Design the plate that closes a 1,200 mm rotary mower deck from above. From the spindle axis, x across and y rearward, the 4 mm side walls follow a 610 mm inside radius for 28° each side of the x axis. They then run straight on to the 2.5 mm front and rear walls, of 657.5 mm inside radius. All are welded to its underside. The 76 mm spindle housing passes through, and its four M8 bolts on a 104 mm circle, at 45°, reach just below a reinforcing block that lies on the plate. An M10 screw at (95, 360) likewise reaches just below a bracket, at least 44 mm wide, that is welded to this plate alone and holds the belt's tension arm. The belt pushes the arm with about 300 N, 43 mm above the plate. The arm's spring, hooked to a lug on the plate, pulls it the other way with 250 N, 17 mm above the plate. Pressed M6 studs stand at (±207, 40) and (34, 621). Tubes and upright plates welded on top carry spindle and engine. Wet clippings lie against it, and every kilogram has to be lifted with the deck. 200 a year.

With the structure above it carrying spindle and engine, this plate has to close the deck, tie the walls together and hold the belt's tension arm. The arm's bracket tips the plate with 300 × 43 − 250 × 17 = 8,650 N mm. Half of that to each side, in a strip only as wide as the bracket, makes 4,325 / (44 × 2² / 6) = 147 MPa, against a yield strength of 235 MPa. 2 mm S235 does all that at about 20 kg. It welds directly to the steel walls, and 3 mm would add 10 kg to every lift.

The outline ends on the middle of the walls' upper edges: 612 mm radius at the sides and 658.75 mm at front and rear, joined by straight tangents. That leaves a ledge of half a wall's thickness for an outside weld. At 1,224 mm wide, the blank fits a 1,250 mm sheet.

The centre hole is 80 mm, 2 mm clear all round the housing. Five 12 mm holes let the ends of the M8 bolts and the M10 screw run through without touching. Three 6 mm holes take the pressed studs and are masked when the deck is coated.

CAD program (CadQuery, mm):

```python
"""Deck top."""

from math import cos, radians, sin
import cadquery as cq

deck_r = 660
deck_t = 2
rim_t = 2.5
wall_r = 610
wall_t = 4
wall_angle = 28
housing_d = 76
housing_pcd = 104
jockey_pivot = (95, 360)
cover_studs = [(-207, 40), (207, 40)]
pipe_stud = (34, 621)


def polar(r, angle):
    return r * cos(radians(angle)), r * sin(radians(angle))


def bolt_circle(d):
    return [polar(d / 2, 45 + 90 * k) for k in range(4)]


deck_studs = [*cover_studs, pipe_stud]


def make_deck_top():
    """Ends on the middle of the rims' upper edges."""
    r = wall_r + wall_t / 2
    across, along = r / cos(radians(wall_angle)), r / sin(radians(wall_angle))
    disc = cq.Workplane("XY").circle(deck_r - rim_t / 2).extrude(-deck_t)
    return (
        cq.Workplane("XY")
        .polyline([(across, 0), (0, along), (-across, 0), (0, -along)])
        .close()
        .extrude(-deck_t)
        .edges("<X or >X")
        .fillet(r)
        .intersect(disc)
        .pushPoints([(0, 0)])
        .hole(housing_d + 4)
        .pushPoints([*bolt_circle(housing_pcd), jockey_pivot])
        .hole(12)
        .pushPoints(deck_studs)
        .hole(6)
    )


result = make_deck_top()
```
